Design the body of a tank float valve, 10,000 a year. It clamps in the tank wall, turns level water straight down, and carries the seat and two levers. Measure z from the inlet's outer end, x down from the inlet axis.

- Inlet: G2 external thread, hole 60 to 61 mm, wall's inner face at z 35.
- Outlet axis: z 87. A plug slides there, 49.3 mm over its ribs, its tail reaching x 113. Its 37 mm rubber disc faces the seat at x 64.1 when open; shut, it would reach x 56.2 and needs 0.8 mm of squeeze.
- Lever pins, 8 mm: x 32, z 130 (0.6 kN) and x 86, z 47.5 (1.3 kN). Levers are 5 mm thick; the pins can span supports up to 18.9 mm wide overall.
- The second lever, 18 mm wide, crosses the outlet, tilting 12.6° downstream and 2° upstream.
- Closing force at 10 bar: 970 N, of which 260 N squeezes the disc.
- Clear way 500 mm²; 24 bar proof; drinking water to 80 °C.

The elbow, seat, forks and thread make one investment casting in 304, with the thread, seat and barrel turned and each fork's cheeks drilled in line.

The 970 N less the disc's 260 N leaves about 710 N for pressure, which at 10 bar allows a 30 mm mean lip. That gives a 28 mm seat bore, 616 mm². The lip stands at x 57 and its crest is rounded and falls away, so that it can't cut the disc.

The elbow wall is 4 mm and the barrel wall 3.5 mm. Under the thread 3.8 mm remains: 15 MPa of hoop stress at 24 bar.

The barrel is bored to 50 mm and ends at x 118, beyond the plug's tail. Slots 6 mm wide let the lever through; the one farther from its pin is 45 mm long, the nearer 26 mm, as the swing needs. The forks have 6 mm gaps and are 17.5 mm wide.

A hexagon flange, 68 mm across flats, bears on the wall. A plain 2.5 mm collar between it and the thread centres the body in the hole.

The model, in CadQuery:

```python
"""Body, drawn with z up; once fitted in the tank wall, x points down."""

import math
import cadquery as cq

CAST_FILLET, CAST_EDGE = 0.8, 1  # inside and outside corners of the castings
THREAD_D = 59.6
THREAD_L = 35
THREAD_CHAMFER = 1.5
FLANGE_AF = 68
HEX_T = 7
HEX_CHAMFER = 0.8
TUBE_D, BEND_R, NECK_FILLET = 57, 45, 3
TUBE_BORE = 49
BEND_Z = THREAD_L + HEX_T
BARREL_Z, BARREL_END = BEND_Z + BEND_R, 118
BEAD_D, BEAD_W, BEAD_R = 60, 4, 1.2
BARREL_BORE = 50
SEAT_X, SEAT_BORE, LIP_D, LIP_H = 57, 28, 33, 4
LAND_D, LIP_SLOPE, LIP_R = 31, 30, 0.5
FUNNEL_X, THROAT_X, SEAT_WALL = 46, 51, 2
PIVOT_A, PIVOT_D = (32, 130), (86, 47.5)  # x, z of the float lever's and the closing lever's pin
FORK_W, FORK_R, FORK_GAP = 17.5, 10, 6
FORKS = [(PIVOT_A, ((15, 104), (48, 104))), (PIVOT_D, ((73.5, 63), (99.5, 63)))]  # pivot, corners of the foot
SLOTS = [(69, 114, BARREL_Z), (75, 101, BARREL_Z - TUBE_D)]  # from, to, underside; above and below the barrel's axis
RIM_FROM, RIM_TO, RIM_W, RIM_H, RIM_R = 55, 117, 12, 2, 4
PIN_HOLE = 8.2


def hexagon(flats, height, corner):
    """A hexagon on z = 0 with its corners chamfered on both faces."""
    tip = flats / math.sqrt(3)
    turned = (
        cq.Workplane("XZ")
        .polyline([(0, 0), (tip - 1.5 * corner, 0), (tip + 1.5 * corner, 2 * corner), (tip + 1.5 * corner, height - 2 * corner),
                   (tip - 1.5 * corner, height), (0, height)])
        .close()
        .revolve(360, (0, 0, 0), (0, 1, 0))
    )
    return cq.Workplane("XY").polygon(6, 2 * tip).extrude(height).intersect(turned)


def elbow(d):
    """The quarter bend from inlet to barrel."""
    return cq.Workplane("XY", origin=(0, 0, BEND_Z)).circle(d / 2).revolve(90, (BEND_R, 0, 0), (BEND_R, 1, 0))


def turn_barrel(profile):
    """Revolves a sketch of x and radius about the barrel's axis."""
    return cq.Workplane("XZ", origin=(0, 0, BARREL_Z)).placeSketch(profile).revolve(360, (0, 0, 0), (1, 0, 0))


def waterway():
    """The hollow of the body as cast: inlet, bend, funnel, seat and barrel."""
    foot = SEAT_X - LIP_H
    shoulder = SEAT_X - (LIP_D - LAND_D) / 2 * math.tan(math.radians(LIP_SLOPE))
    profile = (
        cq.Sketch()
        .polygon([(BEND_R, 0), (BARREL_END, 0), (BARREL_END, TUBE_BORE / 2), (foot - SEAT_WALL, TUBE_BORE / 2),
                  (foot, LIP_D / 2 + 1), (shoulder, LIP_D / 2), (SEAT_X, LAND_D / 2), (SEAT_X, SEAT_BORE / 2),
                  (THROAT_X, SEAT_BORE / 2), (FUNNEL_X, TUBE_BORE / 2), (BEND_R, TUBE_BORE / 2), (BEND_R, 0)])
        .vertices(cq.selectors.BoxSelector((FUNNEL_X - 0.1, LIP_D / 2 - 0.1, -1), (shoulder + 0.1, TUBE_BORE / 2 + 0.1, 1)))
        .fillet(CAST_FILLET)
        .reset()
        .vertices(cq.selectors.BoxSelector((SEAT_X - 0.01, SEAT_BORE / 2 - 0.1, -1), (SEAT_X + 0.01, LAND_D / 2 + 0.1, 1)))
        .fillet(LIP_R)
        .reset()
    )
    inlet = cq.Workplane("XY").circle(TUBE_BORE / 2).extrude(BEND_Z)
    return inlet.union(elbow(TUBE_BORE)).union(turn_barrel(profile))


def fork(pivot, foot):
    """Two cheeks whose flanks run from the foot's corners to a round eye."""
    flanks = []
    for corner in foot:
        dx, dz = corner[0] - pivot[0], corner[1] - pivot[1]
        angle = math.atan2(dz, dx)
        lean = math.acos(FORK_R / math.hypot(dx, dz))
        touches = [(pivot[0] + FORK_R * math.cos(angle + way * lean), pivot[1] + FORK_R * math.sin(angle + way * lean))
                   for way in (1, -1)]
        flanks.append(max(touches, key=lambda p: (p[0] - pivot[0]) * dx))
    return (
        cq.Workplane("XZ", origin=(0, -FORK_GAP / 2, 0))
        .moveTo(*flanks[0])
        .lineTo(*foot[0])
        .lineTo(*foot[1])
        .lineTo(*flanks[1])
        .tangentArcPoint(flanks[0], relative=False)
        .close()
        .extrude((FORK_W - FORK_GAP) / 2)
        .faces("<Y")
        .edges()
        .fillet(CAST_EDGE)
        .mirror("XZ", union=True)
    )


def join(body, part):
    """Adds a part to the body, with a fillet all along the seam."""

    def on_seam(edge):
        middle = cq.Vertex.makeVertex(*edge.positionAt(0.5).toTuple())
        return all(shape.val().distance(middle) < 1e-3 for shape in (part, body))

    return body.union(part).edges().filter(on_seam).fillet(CAST_FILLET)


r, rim_top = TUBE_D / 2, BARREL_Z + TUBE_D / 2 + RIM_H

# threaded spigot
body = (
    cq.Workplane("XZ")
    .polyline([(0, 0), (THREAD_D / 2 - THREAD_CHAMFER, 0), (THREAD_D / 2, THREAD_CHAMFER), (THREAD_D / 2, THREAD_L), (0, THREAD_L)])
    .close()
    .revolve(360, (0, 0, 0), (0, 1, 0))
)
body = body.union(hexagon(FLANGE_AF, HEX_T, HEX_CHAMFER).translate((0, 0, THREAD_L))).union(elbow(TUBE_D))
body = (
    body.edges("%CIRCLE")
    .filter(lambda e: abs(e.Center().z - BEND_Z) < 0.1 and abs(e.radius() - r) < 0.1)
    .fillet(NECK_FILLET)
)

# barrel, with the bead at its mouth
barrel = (
    cq.Sketch()
    .polygon([(BEND_R, 0), (BARREL_END, 0), (BARREL_END, BEAD_D / 2), (BARREL_END - BEAD_W, BEAD_D / 2),
              (BARREL_END - BEAD_W, r), (BEND_R, r), (BEND_R, 0)])
    .vertices(">Y")
    .fillet(BEAD_R)
    .reset()
)
body = body.union(turn_barrel(barrel))

# stiffens the upper slot
rim = (
    cq.Workplane("XY")
    .box(RIM_TO - RIM_FROM, RIM_W, 2 * RIM_H, centered=(False, True, False))
    .edges("|Z")
    .fillet(RIM_R)
    .faces(">Z")
    .edges()
    .fillet(CAST_EDGE)
    .translate((RIM_FROM, 0, rim_top - 2 * RIM_H))
)
body = body.union(rim)

for pivot, foot in FORKS:
    body = join(body, fork(pivot, foot))

body = body.cut(waterway())

# bore that guides the plug
body = body.cut(cq.Workplane("YZ", origin=(SEAT_X, 0, BARREL_Z)).circle(BARREL_BORE / 2).extrude(BARREL_END - SEAT_X))

for start, end, bottom in SLOTS:  # slots for the closing lever
    slot = cq.Workplane("XY").box(end - start, FORK_GAP, TUBE_D, centered=(False, True, False))
    body = body.cut(slot.translate((start, 0, bottom)))

pins = cq.Workplane("XZ").pushPoints([PIVOT_A, PIVOT_D]).circle(PIN_HOLE / 2).extrude(FORK_W, both=True)
result = body.cut(pins)
```
